In the flooded tail of a model submarine a short loose shaft, the dog bone, links the motor's shaft to the propeller's. Design the cup that holds it; one sits on each shaft, 240 a year.

Datum: the end of the cup that the shaft enters. The shaft is 3.94 mm thick and reaches 7 mm in. The bone's end is a 5.9 mm ball, centred 11.45 mm from the datum. Two ears stick out of it, 10 mm from tip to tip, 2.3 mm wide and 4 mm long along the shaft.

The cup turns inside a sleeve of 11.6 mm bore. It carries 11 mN m at 4,100 rpm, 34 mN m when the propeller jams, in both directions. When the tail is fitted, the bone has to find its cup unseen.

Water, reversing torque and blind assembly shape this cup. Brass turns cleanly, doesn't rust, and bears well against the bone.

It is 10 mm across, which leaves 0.8 mm all round in the sleeve, and 15 mm long. The rear 8 mm are bored to 4 mm for the shaft, with an M3 set screw in the middle of its 7 mm seat. A screw 3 mm long ends just inside the cup's outside, so nothing sticks out.

A 6.2 mm socket, 7 mm deep, takes the ball with 0.5 mm to spare behind it. The ears run in a slot 2.5 mm wide and 6 mm deep. They bear from 3.1 to 5 mm radius, so a jam puts 34/(2 x 4.05) = 4.2 N on each, or about 0.6 MPa.

Socket and slot both open out by 1 mm per side at 45 degrees. This centres the ball, and guides the ears in if they come within about 14 degrees of the slot. Otherwise they land on the cup's rim and hold the tail off: with the power off, press the tail on lightly and turn the propeller by hand until they drop in.

The model, in CadQuery:

```python
"""Drive cup."""

import cadquery as cq

SHAFT_D = 4
CUP_D = 10
CUP_L = 15
CUP_HUB = 7
CUP_SOCKET, CUP_SLOT = (6.2, 7), (2.5, 6)  # width, depth
CUP_LEAD_IN = 1
SET_SCREW = 3


def half_section(outside, inside=()):
    """The section of a turned piece about z. Both outlines are (diameter, z) and rise in z; without an inside it is solid."""
    inside = inside or [(0, outside[0][1]), (0, outside[-1][1])]
    return cq.Workplane("XZ").polyline([(d / 2, z) for d, z in [*outside, *inside[::-1]]]).close()


def bar(d, length, edge=0.3):
    """The outline of a plain round with both edges broken."""
    return [(d - 2 * edge, 0), (d, edge), (d, length - edge), (d - 2 * edge, length)]


def radial(d, z):
    """The place on a turned piece's side, at diameter d, where a cross hole or set screw goes in from +y."""
    return cq.Workplane("XZ", origin=(0, d / 2, z))


CUP_OUTLINE = bar(CUP_D, CUP_L), [(SHAFT_D, 0), (SHAFT_D, CUP_L - CUP_SOCKET[1]), (CUP_SOCKET[0], CUP_L - CUP_SOCKET[1]),
                                  (CUP_SOCKET[0], CUP_L - CUP_LEAD_IN), (CUP_SOCKET[0] + 2 * CUP_LEAD_IN, CUP_L)]

slot = cq.Workplane("XY", origin=(0, 0, CUP_L - CUP_SLOT[1])).box(
    CUP_D, CUP_SLOT[0], CUP_SLOT[1], centered=(True, True, False)
)

# the slot's flared mouth
mouth = CUP_SLOT[0] / 2 + CUP_LEAD_IN
flare = (
    cq.Workplane("YZ")
    .polyline([(-mouth, CUP_L), (0, CUP_L - mouth), (mouth, CUP_L)])
    .close()
    .extrude(CUP_D, both=True)
)

cup = (
    half_section(*CUP_OUTLINE)
    .revolve(360, (0, 0, 0), (0, 1, 0))
    .cut(slot)
    .cut(flare)
    .cut(radial(CUP_D, CUP_HUB / 2).circle(SET_SCREW / 2).extrude(CUP_D / 2))
)

result = cup
```
